Design the upright finger that joins two swinging links to a removable fingertip. The datum is the inner knuckle's axis. The outer knuckle lies 9.5 mm outward and 16.45 mm toward the base; both have 4 mm h6 pins that must turn with the finger, in forks with 11.7 mm between thrust faces. A cover hangs midway between the knuckles on two 2.75 mm pegs, one from each side, 3 mm long. The fingertip's pocket is 11.7 mm wide with a round end centred 26.3 mm up, its steel plate lies 5 mm inward of the datum, and M2 x 8 screws hold it at 17 and 26 mm. Users turn the fingertip round to grip inside bores. The pad presses with 40 N, and a knock puts 181 N sideways on its end, 36.4 mm up. Two per gripper make 2,000 a year.

The fingertip has to fit on either side, so the finger is a flat bar with both faces alike: 7 mm thick, 11.6 mm wide, round-ended, with 4.3 mm counterbores 1.7 mm deep on both. The M2 x 8 screws then reach 2.7 mm into the steel plate. Below the seat the bar cranks outward to the second knuckle.

I mill it from 7075-T6, with outline and pin holes in one holding. A width of 11.6 mm leaves 0.1 mm of side play in the forks. The pins slide into 4.02 mm holes, and an M2.5 set screw from the gripping side locks each one, so wear goes to the links' bushes.

Each side has a groove 3 mm wide and 1.9 mm deep. At its foot the knock bends the section with 181 N x 28.4 mm, about 47 MPa, low for this alloy. A 3 mm hole between the knuckles takes the cover's pegs with play to turn.

The model, in CadQuery:

```python
"""Carrier: the upright finger. The origin lies on the inner knuckle's axis, midway across the width; X points outward and Y up."""

from math import cos, radians, sin, sqrt, tan
import cadquery as cq

LEAD = 0.3  # lead-in chamfer of the pin holes and the pegs' hole
SPREAD = cq.Vector(9.5, -16.45)  # from the inner knuckle to the outer one
SLIP = 0.02
EYE_R = 5
BLEND_R = 3.2
PIN_D = 4
LINK_EDGE = 0.3
CARRIER_W, FINGER_T, FINGER_L = 11.6, 7, 32.1
CRANK_SLOPE, CRANK_INSET, CRANK_R = 25, 3.55, 5
FLUTE_W, FLUTE_DEPTH, FLUTE_FROM = 3, 1.9, 6.5
SET_SCREW_D = 2.5
TIP_SCREWS, TIP_HOLE, TIP_HEAD_BORE, TIP_HEAD_SINK = (17, 26), 2.2, 4.3, 1.7
GRIP_FACE, TIP_CENTRE = -EYE_R, FINGER_L - CARRIER_W / 2
TRUNNION_HOLE = 3


def toward(angle, length=1):
    """A step at an angle from +Y toward +X."""
    return cq.Vector(sin(radians(angle)), cos(radians(angle))) * length


def carrier_blank():
    """The cranked outline at full width, with its inside corners rounded."""
    back = GRIP_FACE + FINGER_T
    slope = toward(90 - CRANK_SLOPE, EYE_R)
    bend = cq.Vector(back, slope.y + (slope.x - back) / tan(radians(CRANK_SLOPE)))
    along = SPREAD.normalized()
    inset = cq.Vector(along.y, -along.x) * CRANK_INSET

    # where the crank's two flanks run into the eyes
    reach = along * sqrt(EYE_R**2 - CRANK_INSET**2)
    inner = inset + reach
    outer = SPREAD + inset - reach
    normal = toward(90 - CRANK_SLOPE)
    gap = EYE_R - SPREAD.dot(normal)
    shoulder = SPREAD + normal * gap - toward(180 - CRANK_SLOPE, sqrt(EYE_R**2 - gap**2))
    hollows = (inner, outer, shoulder)

    return (
        cq.Workplane("XY", origin=(0, 0, -CARRIER_W / 2))
        .moveTo(GRIP_FACE, FINGER_L)
        .lineTo(GRIP_FACE, 0)
        .threePointArc(toward(250, EYE_R), inner)
        .lineTo(outer.x, outer.y)
        .threePointArc(SPREAD + along * EYE_R, shoulder)
        .lineTo(bend.x, bend.y)
        .lineTo(back, FINGER_L)
        .close()
        .extrude(CARRIER_W)
        .edges("|Z")
        .edges(cq.selectors.NearestToPointSelector(bend.toTuple()))
        .fillet(CRANK_R)
        .edges("|Z")
        .filter(lambda e: any((e.Center() - p).Length < 0.1 for p in hollows))
        .fillet(BLEND_R)
    )


def finger_strip(width, start):
    """A round-ended strip along the finger, in Y and Z."""
    return (
        cq.Workplane("YZ", origin=(-FINGER_L, 0, 0))
        .moveTo(start, -width / 2)
        .lineTo(TIP_CENTRE, -width / 2)
        .threePointArc((TIP_CENTRE + width / 2, 0), (TIP_CENTRE, width / 2))
        .lineTo(start, width / 2)
        .close()
        .extrude(2 * FINGER_L)
    )


carrier = (
    carrier_blank()
    .faces("|Z")
    .edges()
    .chamfer(LINK_EDGE)
    .intersect(finger_strip(CARRIER_W, -FINGER_L))
)

# pin holes and trunnion hole, led in from both sides
carrier = (
    carrier.faces(">Z")
    .workplane(origin=(0, 0, 0))
    .pushPoints([(0, 0), SPREAD])
    .hole(PIN_D + SLIP)
    .faces(">Z")
    .workplane(origin=(0, 0, 0))
    .pushPoints([SPREAD * 0.5])
    .hole(TRUNNION_HOLE)
    .faces("|Z")
    .edges("%CIRCLE")
    .filter(lambda e: e.radius() < BLEND_R)
    .chamfer(LEAD)
)

for knuckle in (cq.Vector(0, 0), SPREAD):
    set_screw = (
        cq.Workplane("YZ", origin=(knuckle.x - EYE_R - LEAD, knuckle.y, 0))
        .circle(SET_SCREW_D / 2)
        .extrude(EYE_R + LEAD)
    )
    carrier = carrier.cut(set_screw)

for s in (-1, 1):
    flute = (
        cq.Workplane("XY", origin=(0, 0, s * CARRIER_W / 2))
        .center(GRIP_FACE + FINGER_T / 2, FLUTE_FROM + FINGER_L / 2)
        .slot2D(FINGER_L, FLUTE_W, 90)
        .extrude(-s * FLUTE_DEPTH)
    )
    carrier = carrier.cut(flute)

tip_points = [(y, 0) for y in TIP_SCREWS]
carrier = (
    carrier.copyWorkplane(cq.Workplane("YZ", origin=(GRIP_FACE + FINGER_T, 0, 0)))
    .pushPoints(tip_points)
    .cboreHole(TIP_HOLE, TIP_HEAD_BORE, TIP_HEAD_SINK)
    .copyWorkplane(cq.Workplane("YZ", origin=(GRIP_FACE, 0, 0)))
    .pushPoints(tip_points)
    .circle(TIP_HEAD_BORE / 2)
    .cutBlind(TIP_HEAD_SINK)
)

result = carrier
```
